- The front part of the round lid on a pop-up socket column. Pressing its rear end tips the front up as a grip, by which the column is lifted with up to 20 N.
- Datum: the column's axis and the top end of its profile; the lid's top is at +7 mm.
- Surround, with the column down: a round seat of radius 47.5 mm, its ledge at 0, and below that a bore of radius 46.4 mm.
- Fixed cap behind: front edge 17 mm before the axis, with a central notch 28.6 mm wide that ends 1.8 mm behind the axis. Just behind the notch the cap's underside is at +4.7.
- Hinge: slots in the cap, 35 mm over their ends and 4.4 mm wide, 8.5 mm before the axis. They are closed above at +4.7 and below at +0.4.
- Below: a trough 29 mm wide, from 11 mm before to 4.5 mm behind the axis, floor at -10.4.
- On top: a bonded steel plate, 0.5 mm thick, flush.
- It opens about 90 degrees and lies shut by its own weight.
- Near mains parts, indoors; 30,000 a year.

I make it one moulding in flame-retardant PC-ABS: a front plate of radius 47.2 mm, and a tail 28 mm wide that runs back through the notch. The tail's top ends 9 mm behind the hinge, enough for a fingertip to press.

The trunnions are 4 mm thick and 34.4 mm over their ends, which leaves about 0.5 mm of end play. At 20 N each carries 10 N about 1.6 mm out, so bending is near 2.5 MPa. The mould parts through their middle, so they need no slides.

Under the tail's visible end a toe reaches further back, below the cap, and stops the flap when it is shut. Its corner swings on a 12.2 mm radius, and the trough's floor is 12.9 mm below the hinge.

The plate is hollow underneath, with 1.4 mm ribs. The top is 2.3 mm thick, or 1.8 mm under the recess for the steel.

The model, in OpenSCAD:

```openscad
/* Flap. */

$fn = 96;

DRAFT = 0.6;
WALL = 2;
PLAY = 0.3;
SHEET = 0.5;
COLUMN_R = 46;
LID_R = 47.2;
LID_T = 7;
LID_HOLLOW = 4.7;
SEAM_Y = -17.7;
SEAM = 1.3;
INLAY_R = 45;
INLAY_EDGE = 2;
HINGE_Y = -8.5;
HINGE_Z = 2.5;
TRUNNION_D = 4;
TRUNNION_L = 3.5;
TAIL_X = 14;
TAIL_END = 0.5;
TOE_END = 3.5;
FLAP_RIB_PITCH = 22;

LID_FILLET = 1;
ARC_STEPS = 16;
ROUND_FN = 360;
EPS = 0.01;

rear = SEAM_Y - SEAM / 2;

// The part of a circle below a chord.
module segment(radius, y) {
    intersection() {
        circle(r = radius, $fn = ROUND_FN);
        translate([-radius - 1, -radius - 1])
            square([2 * radius + 2, radius + 1 + y]);
    }
}

// A segment whose arc and chord both follow a rim: [inset, z] points, bottom to top.
module rimmed_segment(radius, y, rim) {
    bottom = rim[0][1];
    top = rim[len(rim) - 1][1];
    intersection() {
        rotate_extrude($fn = ROUND_FN)
            polygon(concat(
                [[0, bottom]],
                [for (p = rim) [radius - p[0], p[1]]],
                [[0, top]]
            ));
        rotate([90, 0, 90])
            linear_extrude(height = 2 * radius + 2, center = true)
                polygon(concat(
                    [[-radius - 1, bottom]],
                    [for (p = rim) [y - p[0], p[1]]],
                    [[-radius - 1, top]]
                ));
    }
}

// A rectangle carried from one level to another, narrowing by the draft.
// lead continues the tapered body beyond its start.
module drafted_span(x0, x1, y0, y1, start, end, lead = 0) {
    height = abs(end - start);
    grow = 2 * lead * tan(DRAFT);
    shrink = 2 * height * tan(DRAFT);
    w = abs(x1 - x0);
    d = abs(y1 - y0);
    translate([(x0 + x1) / 2, (y0 + y1) / 2, start - sign(end - start) * lead])
        mirror([0, 0, end < start ? 1 : 0])
            linear_extrude(
                height = height + lead,
                scale = [(w - shrink) / (w + grow), (d - shrink) / (d + grow)]
            )
                square([w + grow, d + grow], center = true);
}

module flap_inlay(grow = 0) {
    corner = 1.5 + grow;
    linear_extrude(height = SHEET + EPS)
        offset(r = corner)
            offset(delta = -corner)
                segment(INLAY_R + grow, rear - INLAY_EDGE + grow);
}

module lid() {
    fillet_inset = (LID_T - LID_FILLET - HINGE_Z) * tan(DRAFT) + LID_FILLET / cos(DRAFT);
    rimmed_segment(LID_R, rear, concat(
        [[(HINGE_Z - 1) * tan(8), 1], [0, HINGE_Z]],
        [for (i = [0 : ARC_STEPS])
            let (a = DRAFT + (90 - DRAFT) * i / ARC_STEPS)
            [fillet_inset - LID_FILLET * cos(a), LID_T - LID_FILLET + LID_FILLET * sin(a)]]
    ));
}

module flap() {
    lid();
    rimmed_segment(COLUMN_R - 0.4, rear - 0.4,
        [[1.5 * tan(DRAFT), -0.5], [0, 1], [0, 1 + EPS]]);

    // tail and toe
    drafted_span(-TAIL_X, TAIL_X, rear - 1.5, TAIL_END, HINGE_Z, LID_T);
    hull()
        for (z = [LID_HOLLOW, 0])
            drafted_span(-TAIL_X, TAIL_X, rear - 1.5, TOE_END, HINGE_Z, z);

    // trunnions
    translate([0, HINGE_Y, HINGE_Z])
        rotate([0, 90, 0])
            cylinder(d = TRUNNION_D, h = 2 * (TAIL_X + TRUNNION_L - PLAY), center = true);
}

module hollow() {
    difference() {
        union() {
            rimmed_segment(LID_R - 3.2, rear - 3,
                [[0, -0.5 - EPS], [0, -0.5], [(LID_HOLLOW + 0.5) * tan(DRAFT), LID_HOLLOW]]);
            drafted_span(WALL - TAIL_X, TAIL_X - WALL, rear, TAIL_END - WALL,
                0, LID_HOLLOW, lead = EPS);
            drafted_span(WALL - TAIL_X, TAIL_X - WALL, HINGE_Y, TOE_END - 1.5,
                0, LID_HOLLOW - WALL, lead = EPS);
        }
        // ribs
        for (p = [
            [-FLAP_RIB_PITCH, -50],
            [0, -50],
            [FLAP_RIB_PITCH, -50],
            [-TAIL_X / 2 + 0.7, rear - 1],
            [TAIL_X / 2 - 0.7, rear - 1]
        ])
            drafted_span(p[0] - 0.7, p[0] + 0.7, p[1], 10, LID_HOLLOW, 0, lead = EPS);
    }
}

difference() {
    flap();
    hollow();
    translate([0, 0, LID_T - SHEET])
        flap_inlay(0.2);
}
```
